We need the plate that lies between a welder's mounting pad and the foot of a clamp carrying a nut-feeding arm. Take the middle of the foot as datum. The foot is 92 × 85 mm but only 3 mm thick, with four 9 mm holes on 68 × 60 mm; M8 bolts pass through foot and plate into the pad. An upright, 29 mm wide, runs down the middle of the foot along its 85 mm side, and is bored lengthwise for the arm's 22 mm bar. Two M6 threads open in its underside, on the centre line, 20 mm either side of the datum, and the plate is to be held by these. They are 9 mm deep and end in the bar's bore. The pad is flat, 105 × 95 mm. Allow for 100 N m of tipping from a hand on the arm. The shop is dusty, with weld spatter. 400 a year.

The foot alone is too thin. Tipping by 100 N m puts 100/0.068 = 1,470 N on one pair of bolts, 19.5 mm out from the upright. That bends a 3 mm foot at about 225 MPa, close to yield for mild steel. The plate can carry the load instead, through its two screws. Tipping about the upright's edge pulls them with 100/0.0145 = 6.9 kN, and an 8 mm plate then bends at less than 100 MPa.

The plate is S235, laser-cut to the foot's 92 × 85 mm outline with 1 mm corners, so nothing stands out. Four 9 mm holes repeat the foot's pattern.

The two M6 screws come from below. At 14 mm long they reach 6 mm into the threads and stop 3 mm short of the bar. Their countersinks, 13.5 mm across, are about 3.5 mm deep, so the heads lie flush and the plate sits flat on the pad, with 4.5 mm of plain hole left above them. The countersinks are cut in a jig after the laser. Paint keeps rust off.

The part in build123d (millimetres):

```python
"""Base plate. Its underside, on the pad, is z = 0; the middle of the foot lies above the origin, at z = 8."""

from build123d import *

CLEARANCE = {3: 3.4, 4: 4.5, 5: 5.5, 6: 6.6, 8: 9, 12: 13}
COUNTERSINK = {4: 9, 6: 13.5}  # ISO 10642 heads
BASE_W = 92
BASE_L = 85
PLATE_T = 8
PLATE_R = 1
MOUNT_HOLE = 9
MOUNT_PITCH = (68, 60)
PLATE_SCREW = 6
PLATE_SCREW_PITCH = 40


def turned(*outline):
    """A solid of revolution about Z from (diameter, z) corners."""
    with BuildPart(mode=Mode.PRIVATE) as part:
        with BuildSketch(Plane.XZ):
            with BuildLine():
                Polyline(*[(d / 2, z) for d, z in outline], close=True)
            make_face()
        revolve(axis=Axis.Z)
    return part.part


def countersunk(d, length):
    """The room of a countersunk clearance hole from z = 0 up."""
    return turned((0, -1), (COUNTERSINK[d] + 2, -1), (CLEARANCE[d], (COUNTERSINK[d] - CLEARANCE[d]) / 2), (CLEARANCE[d], length), (0, length))


with BuildPart() as plate:
    with BuildSketch():
        RectangleRounded(BASE_W, BASE_L, PLATE_R)
        with GridLocations(*MOUNT_PITCH, 2, 2):
            Circle(MOUNT_HOLE / 2, mode=Mode.SUBTRACT)
    extrude(amount=PLATE_T)
    with GridLocations(0, PLATE_SCREW_PITCH, 1, 2):
        add(countersunk(PLATE_SCREW, PLATE_T), mode=Mode.SUBTRACT)

result = plate.part
```
